Between a robot's small output reducer and its standard tool flange we need a joining piece.

Reducer side: a flat output face, 44 mm in diameter, with six M5 threads, 10 mm deep, on a 27 mm circle. A fixed casing surrounds it and ends 2.5 mm behind that face.

Tool side: a flange 50 mm across with a 14 mm centre bore. It is held by four M4 screws from its front, on a 38 mm circle at 70, 110, 250 and 290 degrees. A 4 mm locating pin sits 18 mm from the centre at 180 degrees.

The tool's pin hole must keep its angle to the robot when the flange is changed. Peak torque is 34 N m. Every millimetre of length lowers the tool, so keep it short. 300 pieces a year.

Two screw patterns have to share one short disc. The M5 screws go in first, from the tool side, and their heads must vanish before the flange goes on. In an 8 mm disc I sink them 5.2 mm, which hides a 5 mm head and leaves 2.8 mm under it. With the first M5 at 30 degrees, 1.3 mm of steel remains between each M4 thread and the nearest counterbore.

Six M5 at about 10 kN each hold 6 × 10,000 × 0.15 × 0.0135 = 121 N m by friction, well over 34.

A rim 2 mm high centres the disc on the 44 mm output and stays 0.5 mm short of the casing. On the other face a 13.97 mm spigot, 3.5 mm long, centres the flange. A reamed 4 mm hole takes the pin that keeps its angle.

It is C45, turned to 50 mm in two chuckings. All holes are then made from the tool side in one setting.

The model, in build123d:

```python
"""Flange adapter. z = 0 is the face that lies on the tool flange, and z rises toward the reducer, whose output face meets z = 8.

The reducer's and the flange's own holes are listed at those parts' own levels; only their places and diameters are used here.
"""

import math
from typing import NamedTuple
from build123d import *

class Holes(NamedTuple):
    """Holes along z: their centres, their diameter or thread, the level of the mouth and that at which the full size ends."""
    at: tuple
    d: float
    top: float
    end: float
    through: bool = False


def polar(radius, angle, about=(0, 0)):
    return (about[0] + radius * math.cos(math.radians(angle)), about[1] + radius * math.sin(math.radians(angle)))


def ring(circle, count, start=0, about=(0, 0)):
    return tuple(polar(circle / 2, start + 360 * k / count, about) for k in range(count))


CENTRE = ((0, 0),)
FIT = 0.03  # comes off a spigot
PITCH = {3: 0.5, 4: 0.7, 5: 0.8, 6: 1, 8: 1.25, 10: 1.5, 12: 1.75, 14: 2, 20: 1.5, 25: 1.5, 40: 1.5}
CLEAR = {3: 3.4, 4: 4.5, 5: 5.5, 6: 6.6, 8: 9, 10: 11, 12: 13.5}
RUN_OUT = 2.5  # pitches drilled under a blind thread
WAVE_OUTPUT = 15
FLANGE_D, FLANGE_LENGTH = 50, 10
FLANGE_RECESS = Holes(CENTRE, 25, 0, 6)
FLANGE_BORE = Holes(CENTRE, 14, FLANGE_LENGTH, FLANGE_RECESS.end, True)
FLANGE_HOLES = Holes(tuple(polar(19, angle) for angle in (70, 110, 250, 290)), CLEAR[4], 0, FLANGE_LENGTH, True)
FLANGE_DOWEL = Holes(((-18, 0),), 4, FLANGE_LENGTH, FLANGE_LENGTH - 5.3)
ADAPTER, FLANGE_PILOT_D, FLANGE_PILOT, ADAPTER_SPIGOT = 8, 44, 2, 3.5
OUTPUT_TAPS = Holes(ring(27, 6, 30), 5, -WAVE_OUTPUT, 10 - WAVE_OUTPUT)  # the output of a size 17 unit: six M5 on a circle of 27
ADAPTER_HOLES = Holes(OUTPUT_TAPS.at, CLEAR[5], 0, ADAPTER, True)
ADAPTER_SEATS = Holes(OUTPUT_TAPS.at, 9, 0, 5.2)
ADAPTER_TAPS = Holes(FLANGE_HOLES.at, 4, 0, ADAPTER, True)
ADAPTER_DOWEL = FLANGE_DOWEL._replace(top=0, end=5)


def chamfered(corners):
    """Corners (r, z) of a turned profile; (r, z, c) is chamfered by c."""
    points = []
    for k, corner in enumerate(corners):
        if len(corner) > 2 and corner[2]:
            for other in (corners[k - 1], corners[k + 1 - len(corners)]):
                share = corner[2] / math.dist(corner[:2], other[:2])
                points.append(tuple(a + (b - a) * share for a, b in zip(corner[:2], other)))
        else:
            points.append(corner[:2])
    return points


def section(*corners):
    """The half section of a turned piece, to be revolved about z."""
    return Face(Wire.make_polygon([(r, 0, z) for r, z in chamfered(corners)]))


def cut_holes(holes, corners, frame):
    """Takes a profile (r, depth) away at each centre."""
    way = math.copysign(1, holes.end - holes.top)
    tool = Solid.revolve(section(*[(r, holes.top + way * depth) for r, depth in corners]), 360, Axis.Z)
    add([frame * Pos(at) * tool for at in holes.at], mode=Mode.SUBTRACT)


def point(d):
    """The length of a drill's point."""
    return d / 2 / math.tan(math.radians(70))


def bore(holes, frame=Location(), lead=0, slope=45):
    """Flat-bottomed bores and spot faces; lead is the width of the chamfer at the mouth, and slope its angle to the axis."""
    r, depth, flare = holes.d / 2, abs(holes.end - holes.top) + holes.through / 2, math.tan(math.radians(slope))
    mouth = [(0, -0.2), (r + lead + 0.2 * flare, -0.2), (r, lead / flare)] if lead else [(0, -0.2), (r, -0.2)]
    cut_holes(holes, [*mouth, (r, depth), (0, depth)], frame)


def drill(holes, frame=Location()):
    r, depth = holes.d / 2, abs(holes.end - holes.top) + holes.through / 2
    cut_holes(holes, [(0, -0.2), (r, -0.2), (r, depth), (0, depth + point(holes.d))], frame)


def ream(holes, frame=Location()):
    """Dowel holes, with the drilled hole that goes on under the reamer."""
    r, depth = holes.d / 2, abs(holes.end - holes.top) + holes.through
    cut_holes(holes, [(0, -0.2), (r + 0.6, -0.2), (r, 0.4), (r, depth), (r - 0.1, depth), (r - 0.1, depth + 1), (0, depth + 1 + point(holes.d - 0.2))], frame)


def tap(holes, frame=Location(), pitch=None):
    """Tapped holes, with the core hole that goes on under a blind thread."""
    pitch = pitch or PITCH[holes.d]
    r, core, depth = holes.d / 2, holes.d - pitch, abs(holes.end - holes.top)
    under = [(r, depth + 0.5), (0, depth + 0.5)] if holes.through else [(r, depth), (core / 2, depth), (core / 2, depth + RUN_OUT * pitch), (0, depth + RUN_OUT * pitch + point(core))]
    cut_holes(holes, [(0, -0.2), (r, -0.2), *under], frame)


def adapter_profile():
    spigot, pilot, rim, top = (FLANGE_BORE.d - FIT) / 2, FLANGE_PILOT_D / 2, FLANGE_D / 2, ADAPTER + FLANGE_PILOT
    return ((0, -ADAPTER_SPIGOT), (spigot, -ADAPTER_SPIGOT, 0.4), (spigot, 0), (rim, 0, 0.2), (rim, top, 0.3), (pilot, top, 0.4), (pilot, ADAPTER), (0, ADAPTER))


with BuildPart() as adapter:
    revolve(section(*adapter_profile()))
    drill(ADAPTER_HOLES)
    bore(ADAPTER_SEATS)
    tap(ADAPTER_TAPS)
    ream(ADAPTER_DOWEL)

result = adapter.part
```
